Please design the latch that holds the cover of a busway switch. Each unit has two, so 4,000 a year, indoors.

It works through an upright slot in the cover, 5 wide and 19.5 high. Datum: the cover's outer face, with y running back, and the slot's upper end, with z running up. The cover is 1.5 thick. The latch turns on an 8 mm pivot at y 30, z 0, and rests against an 8 mm pin at y 45, z -9. A return spring, anchored at y 13, z 26, pulls 15 N upward with 32 mm between its ends. Its lower end hooks onto a 4 mm grooved pin, pressed into the latch at y 13, z -6.

The cover must snap shut by itself when pushed home. To open it, a finger presses the latch down from outside. A padlock with a 4 mm shackle must be able to keep the cover closed, even if somebody presses the latch.

A flat lever with a hooked nose is enough, so the latch is laser cut from 3 mm S355 and zinc plated. It has about 1 mm at each side in the 5 mm slot.

The hook rises 4 mm above the slot's upper end and stands 0.6 mm in front of the cover. Its front is a ramp that begins 3.5 mm below the slot's end, so the closing cover always lands on the ramp and pushes the nose down. The spring then lifts it again, until the tail meets the pin.

To open, the nose has to drop 4 mm, a turn of about 7.5 degrees; the slot leaves room for 9.5. The finger needs about 15 x 17 / 36 = 7 N at first.

The padlock's hole is 5 mm, in the nose, in front of the cover. A shackle there lies across the slot, so the cover cannot come off over it even with the latch pressed. At least 3 mm of steel surrounds the hole.

The part in FreeCAD (millimetres):

```python
"""Latch. About the upper end of its slot: the nose rides under the closing cover on a ramp, and springs up over it.
Own x runs back from the cover's outer face (the brief's y), own y runs up (the brief's z), and own z goes through the plate."""

import FreeCAD as App
import Part
from FreeCAD import Vector

PLATE = 3
PLAY = 0.3
RIVET_SHOULDER = (8, 3.3)
PIVOT_HOLE = RIVET_SHOULDER[0] + PLAY
POST_D = 4
LATCH_PIVOT = 30
LATCH_STOP = (45, -9)
LATCH_POST = (13, -6)

points = [(-2 * PLAY, -PLAY), (-2 * PLAY, 4), (-3, 4), (-8.5, -3.5), (-8.5, -9), (-2, -14), (16, -14), (LATCH_PIVOT + 5, -5), (LATCH_STOP[0] + 4, -5), (LATCH_STOP[0] + 4, 4), (LATCH_PIVOT, 4), (LATCH_PIVOT, -PLAY)]
outline = Part.makePolygon([Vector(x, y, 0) for x, y in points + points[:1]])
latch = Part.Face(outline).extrude(Vector(0, 0, PLATE))

# upright edges at the nose and at the stop
corners = [e for e in latch.Edges
           if abs(e.CenterOfMass.z - PLATE / 2) < 0.01
           and (e.CenterOfMass.x < -1 or e.CenterOfMass.x > LATCH_STOP[0])]
latch = latch.makeFillet(3, corners)

latch = latch.fuse(Part.makeCylinder(9, PLATE, Vector(LATCH_PIVOT, 0, 0))).removeSplitter()
latch = latch.cut(Part.makeCylinder(PIVOT_HOLE / 2, PLATE, Vector(LATCH_PIVOT, 0, 0)))
latch = latch.cut(Part.makeCylinder(2.5, PLATE, Vector(-3, -6, 0)))  # for a small padlock or a seal
latch = latch.cut(Part.makeCylinder(POST_D / 2, PLATE, Vector(*LATCH_POST, 0)))

result = latch
Part.show(result)
```
